- Job: push a floor robot's bumper forward again after each touch.
- Datum: the robot's upright axis, floor at z 0, y forward.
- Seat: two bosses at x ±9, y 149, tops at z 41.5, for 2.2 mm screws from above. A sensor's foot is clamped on top by the same screws.
- Bumper: inner face of radius 172.9 between z 33 and 39. It moves back 4 mm; switches trip after 2.3 mm.
- Force: at least 1.5 N in total at rest, and under 4 N at the trip point.
- Room: a notch in the body's front wall, x ±48, z 28 to 43. Beyond it the wall has radius 166 about a centre at y -5. Under the middle, the caster's well rises to z 33, with radius 25 about y 135.
- Life: about 250,000 touches, in damp and dust.
- Quantity: 200,000 a year.

One stamping does the work of two springs. A tab 24 mm wide lies on the bosses with two 2.5 mm holes, then bends down, and a leaf runs out to each side. Pushing at x ±60 rather than in the middle keeps the bumper square.

Each leaf is 0.4 x 4.4 mm and 47 mm long, so its rate is 3EI/L³ = 0.13 N/mm. As fitted it slopes forward 5 degrees to meet the bumper; free, it is bent 9 degrees further, a preload of 7.4 mm. The pair gives 1.9 N at rest and 2.5 N at the trip point.

At full travel the root sees about 590 MPa, which calls for hard-rolled 301. It also stands the damp without plating. The leaves are then almost flat, clear of the body's wall. Bends have an inside radius of 2.4 mm, six times the thickness, so that the hard strip doesn't crack.

The part in CadQuery (millimetres):

```python
"""Bumper spring, drawn as fitted. Two leaves on one screwed tab; free, each leaf is bent 9 degrees further forward."""

from math import atan2, cos, degrees, radians, sin, sqrt, tan
import cadquery as cq

WALL = 2
DRAFT = 0.6
BIG, SMALL = 2.9, 2.2  # thread-forming screws
CLEAR = {BIG: 3.2, SMALL: 2.5}
BODY_R = 175
BUMPER_Z = 30
LEAF_T, LEAF_Y, LEAF_Z, LEAF_ROOT, LEAF_TIP, LEAF_BEND_R = 0.4, 157.6, (33.6, 38), 13, 60, 2.4
NOSE_SCREWS, NOSE_Z = [(9, 149), (-9, 149)], 41.5


def lean(height):
    return abs(height) * tan(radians(DRAFT))


def bumper_wall_r(z):
    """Radius of the bumper's inner face."""
    return BODY_R - WALL - lean(z - BUMPER_Z)


def leaf_angle():
    return degrees(atan2(sqrt(bumper_wall_r(LEAF_Z[1]) ** 2 - LEAF_TIP ** 2) - LEAF_Y - LEAF_T, LEAF_TIP - LEAF_ROOT))


angle = radians(leaf_angle())
y = LEAF_Y + LEAF_T / 2
tip = y + (LEAF_TIP - LEAF_ROOT) * tan(angle)

# Leaves: one half of the strip with its bend, mirrored
bend_x = LEAF_ROOT - (LEAF_BEND_R + LEAF_T / 2) * tan(angle / 2)
bend_y = LEAF_Y + LEAF_T + LEAF_BEND_R
dx, dy = LEAF_T / 2 * sin(angle), LEAF_T / 2 * cos(angle)


def on_bend(r, a):
    """Point of the bend at radius r, turned by a from the root."""
    return bend_x + r * sin(a), bend_y - r * cos(a)


leaves = (
    cq.Workplane("XY", origin=(0, 0, LEAF_Z[0]))
    .moveTo(0, LEAF_Y)
    .lineTo(bend_x, LEAF_Y)
    .threePointArc(on_bend(LEAF_BEND_R + LEAF_T, angle / 2), on_bend(LEAF_BEND_R + LEAF_T, angle))
    .lineTo(LEAF_TIP + dx, tip - dy)
    .lineTo(LEAF_TIP - dx, tip + dy)
    .lineTo(*on_bend(LEAF_BEND_R, angle))
    .threePointArc(on_bend(LEAF_BEND_R, angle / 2), (bend_x, LEAF_Y + LEAF_T))
    .lineTo(0, LEAF_Y + LEAF_T)
    .close()
    .extrude(LEAF_Z[1] - LEAF_Z[0])
    .mirror("YZ", union=True)
)

# Screwed tab, bent down to the leaves
tab_end = NOSE_SCREWS[0][1] - 4
tab = (
    cq.Workplane("YZ", origin=(1 - LEAF_ROOT, 0, 0))
    .polyline([
        (tab_end, NOSE_Z),
        (LEAF_Y, NOSE_Z),
        (LEAF_Y, LEAF_Z[1]),
        (LEAF_Y + LEAF_T, LEAF_Z[1]),
        (LEAF_Y + LEAF_T, NOSE_Z + LEAF_T),
        (tab_end, NOSE_Z + LEAF_T),
    ])
    .close()
    .extrude(2 * (LEAF_ROOT - 1))
    .edges(cq.selectors.NearestToPointSelector((0, LEAF_Y, NOSE_Z))).fillet(LEAF_BEND_R)
    .edges("|X and >Y and >Z").fillet(LEAF_BEND_R + LEAF_T)
)
screw_holes = (
    cq.Workplane("XY", origin=(0, 0, NOSE_Z))
    .pushPoints(NOSE_SCREWS)
    .circle(CLEAR[SMALL] / 2)
    .extrude(LEAF_T)
)

result = leaves.union(tab.cut(screw_holes), clean=False)
```
